A welded cantilever frame carries a robot's travelling carriage, and this piece closes its underside between two upright webs 124 mm apart. Measured from the webs' free end and up from the mounting face, their lower edges run from (0, 267) through a knee at (667, 206) to (1705, 20); the corner at the free end is rounded to 22 mm. A cross rib stands at 1711 mm, the foot's top is at 20 mm height and the frame's top plate has its underside at 278 mm. The piece is the frame's compression chord and carries up to 22 kN along its length. The webs are mild steel, and the joints to them can be reached only from outside. The frame works in a dry factory, and 200 a year are needed.

The part is a long strip that follows two slopes, so I laser-cut it from 8 mm S235, which welds readily to the webs, and bend it once, by about 5 degrees, at the knee. One bent strip avoids a cross weld in the compression chord. The inside bend radius is 16 mm, twice the thickness.

The strip is 124 mm wide to fill the gap between the webs. Its section of 992 mm2 carries 22 kN at 22 MPa.

It lies about 3 mm inside the webs' lower edges, which leaves a corner for a fillet weld along each side. At the free end it starts 14 mm in, so that it stays within the webs' rounded corners. At the other end it stops about 2.5 mm above the foot, so the foot doesn't hold it off its place in the welding jig. Nor does the cross rib: the strip's upper edge ends about 2 mm from it. A gap of only 0.1 mm would be less than the length of a cut and bent strip can stray.

CAD program (OpenSCAD, mm):

```openscad
// Belly plate. y runs along the frame, with the webs' free end at y = -1755; z runs up from the mounting face.

$fn = 96;

HALF = 72;
WEB_T = 10;
INSIDE = HALF - WEB_T;
TIP_Y = -1755;
KNEE_Y = -1088;
TIP_Z = 266;
KNEE_Z = 206;
FOOT_T = 20;
BELLY_T = 8;
BELLY_IN = 3;
RIB_Y = -44;

lift = BELLY_IN + BELLY_T / 2;

function polar(r, a) = r * [cos(a), sin(a)];
function heading(a, b) = atan2(b[1] - a[1], b[0] - a[0]);

// Section of a sheet bent down at the knee: its middle follows start, knee, end, with that inside radius.
module fold(start, knee, end, thickness, radius) {
    a1 = heading(start, knee) + 90;  // square to the sheet, on its upper side
    a2 = heading(knee, end) + 90;
    half = thickness / 2;
    centre = knee - polar((radius + half) / cos((a1 - a2) / 2), (a1 + a2) / 2);
    steps = 4;

    polygon(concat(
        [start + polar(half, a1)],
        [for (i = [0:steps]) centre + polar(radius + thickness, a1 + (a2 - a1) * i / steps)],
        [end + polar(half, a2), end - polar(half, a2)],
        [for (i = [0:steps]) centre + polar(radius, a2 + (a1 - a2) * i / steps)],
        [start - polar(half, a1)]
    ));
}

rotate([90, 0, 90])
    linear_extrude(height = 2 * INSIDE, center = true)
        fold(
            [TIP_Y + 14, TIP_Z + lift],
            [KNEE_Y, KNEE_Z + lift],
            [RIB_Y - 2.8, FOOT_T + lift - 0.6],  // its upper edge ends 2 mm from the rib, for what its length strays
            BELLY_T,
            2 * BELLY_T
        );
```
